A bench robot's foot covers the bench's own bolts, so a plate has to go between them. It is bolted down first, and the arm is then set on top. Heights count up from the bench and angles from one bench bolt.
- Bench: four M8 cap screws on Ø90 at 0, 90, 180 and 270°, heads 13 mm across and 8 mm high.
- Arm foot: flat, Ø149, 9 mm thick at its bolts; four M8 × 20 screws on Ø132 at 45, 135, 225 and 315°.
- Two 8 m6 dowels, 18 mm long, on Ø120 at 105 and 255°. They are fixed in the plate and stand 6 mm into the foot.
- Load: 150 N m of tilt in any direction and 150 N m of twist.
- Room: Ø170, and 15 mm high.
- Indoor bench, wiped clean.
- 2,500 a year.

The arm's foot sits flat on this plate, so the bench screws must disappear into it. Their counterbores are Ø15 and 8.5 mm deep, which sinks the 8 mm heads by 0.5 mm.

That sets the thickness. At 12 mm, 3.5 mm of metal is left under each head. Tilting about the plate's edge, 150 N m pulls the farthest bench screw with about 0.7 kN, and 3.5 mm carries that easily. The same 12 mm gives the arm's screws 11 mm of thread in aluminium.

The plate is Ø150, just covering the foot. It is turned from a sawn slice of 6061-T6 bar, so both faces come flat and parallel, then drilled. The dowel holes go right through at Ø7.98 for a press fit, and 12 mm of each dowel is held. Chamfered rims and anodising suit a surface that is wiped and handled.

CAD program (FreeCAD, mm):

```python
"""Mounting plate."""

from math import cos, radians, sin

import FreeCAD as App
import Part
from FreeCAD import Vector

DOWEL_FIT = 0.02
MOUNT_D, MOUNT_HEIGHT = 150, 12
BOLT_CIRCLE = 66
BOLT_ANGLES = (45, 135, 225, 315)
TABLE_BOLT_SINK = 8.5
DOWEL_CIRCLE = 60
DOWEL_ANGLES = (105, 255)
TABLE_BOLT_CIRCLE = 45
METRIC = {2: (0.4, 1.6, 2.4, 3.8, 1.5, 4.4), 3: (0.5, 2.5, 3.4, 5.5, 2.5, 6.2), 4: (0.7, 3.3, 4.5, 7, 3, 8),
          5: (0.8, 4.2, 5.5, 8.5, 4, 9.5), 6: (1, 5, 6.6, 10, 5, 11), 8: (1.25, 6.8, 9, 13, 6, 15)}


def polar(r, angles):
    return [(r * cos(radians(a)), r * sin(radians(a))) for a in angles]


def holes(shape, top, points, d, depth):
    return shape.cut([Part.makeCylinder(d / 2, depth, Vector(x, y, top - depth)) for x, y in points])


def chamfer_rim(shape, z, size):
    rim = [e for e in shape.Edges if abs(e.CenterOfMass.z - z) < 0.01]
    return shape.makeChamfer(size, rim)


table_bolts = polar(TABLE_BOLT_CIRCLE, range(0, 360, 90))

part = Part.makeCylinder(MOUNT_D / 2, MOUNT_HEIGHT)
part = chamfer_rim(part, 0, 0.5)
part = chamfer_rim(part, MOUNT_HEIGHT, 0.8)
part = holes(part, MOUNT_HEIGHT, polar(BOLT_CIRCLE, BOLT_ANGLES), 8, MOUNT_HEIGHT)
part = holes(part, MOUNT_HEIGHT, polar(DOWEL_CIRCLE, DOWEL_ANGLES), 8 - DOWEL_FIT, MOUNT_HEIGHT)
part = holes(part, MOUNT_HEIGHT, table_bolts, METRIC[8][2], MOUNT_HEIGHT)
part = holes(part, MOUNT_HEIGHT, table_bolts, METRIC[8][5], TABLE_BOLT_SINK)

result = part
Part.show(result)
```
